Design the sheet from which a servo motor's rotor core is stacked.

- Core: 112 long, in four packs, on a shaft seat 36.05 across.
- Shaft key: straight, 10 wide, standing 3 mm above the seat, 110 long and centred in the core.
- Magnets: eight round the core, each 26 wide with a flat underside that lies 36.5 mm from the axis. They are glued on and must be placed without a jig.
- Cogging repeats every 15 degrees, so each pack must sit 3.75 degrees further round than the last.
- Peak torque 43.5 N m.
- The number of sheets follows from your thickness; 1,200 rotors are built a year.

The awkward demand is four angles on one straight key. Four different sheets would need four tools. Instead one sheet has four keyways, in steps of 93.75 degrees from the first. Ninety degrees is exactly two magnets, so moving a pack to the next keyway shifts its poles by only 3.75 degrees.

At 0.5 mm a core takes 224 sheets, or 268,800 a year, which suits a stamping tool. M400-50A is an ordinary electrical steel in that thickness.

The outline is an octagon, 73 across its flats, one flat for each magnet. At the corners 1 mm nibs leave seats 26.2 wide, so a magnet finds its place with 0.1 mm a side. The bore is 36 for a press fit. Keyways are 10.1 wide and 3.3 deep, which clears the top of the key by 0.3. Four 8 mm holes lie on a 53 circle.

The part in build123d (millimetres):

```python
"""Rotor lamination."""

import math
from build123d import *

SHEET = 0.5
SLOTS = 12
POLES = 8
CORE_FLATS = 73
CORE_BORE = 36
CORE_HOLE = 8
CORE_HOLE_CIRCLE = 53
MAGNET_W = 26
NIB_H = 1
PACKS = 4
SHEET_KEYWAY_DEPTH = 3.3
SHEET_KEYWAY_W = 10.1
SKEW_STEP = 360 / math.lcm(SLOTS, POLES) / PACKS
KEYWAY_ANGLES = [k * (360 / PACKS + SKEW_STEP) for k in range(PACKS)]


def polar(radius, angle):
    return radius * math.cos(math.radians(angle)), radius * math.sin(math.radians(angle))


def bolt_circle(diameter, count, start=0):
    return [polar(diameter / 2, start + 360 * k / count) for k in range(count)]


def outline(points, plane=Plane.XY):
    with BuildSketch(plane) as sketch:
        with BuildLine():
            Polyline(*[p[:2] for p in points], close=True)
        make_face()
        for x, y, radius in (p for p in points if len(p) == 3):
            fillet(sketch.vertices().sort_by_distance((x, y, 0))[0], radius)
    return sketch.sketch


def core_points():
    """An octagon with a nib at each corner, between which the magnets lie."""
    flat, side = CORE_FLATS / 2, MAGNET_W / 2 + 0.1
    pole = [(flat + NIB_H, -side), (flat, -side), (flat, side), (flat + NIB_H, side)]
    return [(c * x - s * y, s * x + c * y) for c, s in bolt_circle(2, POLES) for x, y in pole]


def sheet_keyway_points():
    mouth, top, side = CORE_BORE / 2 - 2, CORE_BORE / 2 + SHEET_KEYWAY_DEPTH, SHEET_KEYWAY_W / 2
    return [(mouth, -side), (top, -side, 0.4), (top, side, 0.4), (mouth, side)]


CORE_HOLES = bolt_circle(CORE_HOLE_CIRCLE, PACKS, 180 / PACKS)

with BuildPart() as sheet:
    with BuildSketch():
        add(outline(core_points()))
        Circle(CORE_BORE / 2, mode=Mode.SUBTRACT)
        with Locations([Rot(0, 0, angle) for angle in KEYWAY_ANGLES]):
            add(outline(sheet_keyway_points()), mode=Mode.SUBTRACT)
        with Locations(CORE_HOLES):
            Circle(CORE_HOLE / 2, mode=Mode.SUBTRACT)
    extrude(amount=SHEET)

result = sheet.part
```
